A camera in the middle of our robot looks up at a label under the rack. It needs a cover that keeps dust and dropped screws off it and leaves its view open.

Datum: the robot's vertical axis, and the top of six bosses on the lift frame. They have M5 threads on a 130 mm radius, at 20, 90, 160, 200, 270 and 340 degrees. The lift plate turns round your part, which stands still. Its bore is 288 mm, from 3 to 18 mm above the datum. The frame's own opening below is 236 mm.

With the lift down on a level floor, the camera's top is 52 mm below the datum; its ring light is 66 mm across. Where the floor falls away, the robot's hinged front half drops by up to 4.5 degrees. The lift frame then tips forward by about 2 degrees, sinks about 6 mm over the camera and moves about 3 mm forward there. The view goes through a glass disc, 78 by 3 mm, which your part carries. Nothing may stand above the plate. Dry halls, 1,200 a year.

The shape is a dish with a flat rim, a cone and a floor. At 1,200 a year it pays for a small mould, and ABS is tough enough for a part that only sheds dirt. Walls are 3 mm, but 2.7 round the glass and 2.4 round the screw heads, with drafted steps and rounded inside corners.

The rim is 285 mm across, so the turning plate clears it by about 1.5 mm all round. Its top lies 8 mm above the bosses, 10 below the plate's face.

The cone narrows from 197 to 118 mm, which keeps the view wide. In the floor an 80 mm recess takes the glass on a ledge, 7 mm down. The ledge's opening is 68 mm, just wider than the ring light. The lowest edge stays 8 mm above the camera when the lift is down on a level floor. When the robot's front half drops fully, the front of that edge, 42 mm from the axis, sinks by 6 + 42 x sin 2° = 7.5 mm, to only about 0.5 mm above the camera's top. But it hangs outside the ring light, which ends 33 mm from the axis. The opening also moves 3 mm forward, so its edge comes over the ring light only behind the axis, at 34 - 3 = 31 mm. There it sinks by less than 6 mm, which leaves over 2 mm.

Six hollow bosses under the rim reach down to the frame. The screw heads sink 5 mm into them and press on 3 mm of plastic.

CAD program (CadQuery, mm):

```python
"""Funnel."""

import math
import cadquery as cq


def sin(angle):
    return math.sin(math.radians(angle))


def cos(angle):
    return math.cos(math.radians(angle))


def polar(radius, angle, centre=(0, 0)):
    return (centre[0] + radius * cos(angle), centre[1] + radius * sin(angle))


CLEAR = {3: 3.4, 4: 4.5, 5: 5.5, 6: 6.6, 8: 9, 10: 11}
PLATE_BORE = 288
FUNNEL_Z, FUNNEL_MOUTH, FUNNEL_FLOOR_Z, FUNNEL_FLOOR, FUNNEL_EYE = 243, 197, 201, 118, 80
FUNNEL_SCREWS = [polar(130, a) for a in (20, 90, 160, 200, 270, 340)]
FUNNEL_LEDGE = (68, 7)
FUNNEL_SEAT_Z = 235


def turned(profile):
    """A body of revolution about z, from (radius, z) corners."""
    return cq.Workplane("XZ").polyline(profile).close().revolve(360, (0, 0, 0), (0, 1, 0))


def on_corners(edge, points):
    """Whether an edge of a body of revolution runs through one of these (radius, z) corners."""
    return edge.geomType() == "CIRCLE" and any(
        math.dist((edge.radius(), edge.Center().z), point) < 0.01 for point in points
    )


def cones(points, z, bottom_radius, top_radius, height):
    """Upright cones at these points, standing on level z."""
    cone = cq.Solid.makeCone(bottom_radius, top_radius, height, pnt=cq.Vector(0, 0, z))
    return cq.Workplane("XY").pushPoints(points).eachpoint(lambda loc: cone.moved(loc))


FUNNEL_WALL, FUNNEL_BOSS = 3, FUNNEL_Z - FUNNEL_SEAT_Z


def funnel_faces():
    """The upper and the lower face, as (radius, z) from the rim to the eye; z is 0 at the rim's top."""
    rim, mouth, floor, eye, drop, w = PLATE_BORE / 2 - 1.5, FUNNEL_MOUTH / 2, FUNNEL_FLOOR / 2, FUNNEL_EYE / 2, FUNNEL_FLOOR_Z - FUNNEL_Z, FUNNEL_WALL
    opening, ledge = FUNNEL_LEDGE[0] / 2, drop - FUNNEL_LEDGE[1]
    return ([(rim, 0), (mouth, 0), (floor, drop), (eye, drop), (eye - 0.2, ledge), (opening, ledge), (opening - 0.1, ledge - w)],
            [(rim + 0.05, -w), (mouth + 1.3, -w), (floor + 1.3, drop - w), (eye + 2.6, drop - w), (eye + 2.4, ledge - w)])


upper, lower = funnel_faces()
funnel = (
    turned(upper + lower[::-1])
    .edges()
    .filter(lambda edge: on_corners(edge, (upper[2], lower[1], lower[3])))
    .fillet(FUNNEL_WALL / 2)
)
funnel = funnel.union(cones(FUNNEL_SCREWS, -FUNNEL_BOSS, 7.4, 7.55, FUNNEL_BOSS - 1))

recess = FUNNEL_BOSS - FUNNEL_WALL
funnel = funnel.cut(cones(FUNNEL_SCREWS, -recess, 5.1, 5.25, recess))
funnel = funnel.cut(
    cq.Workplane("XY").pushPoints(FUNNEL_SCREWS).circle(CLEAR[5] / 2).extrude(-FUNNEL_BOSS)
)

result = funnel
```
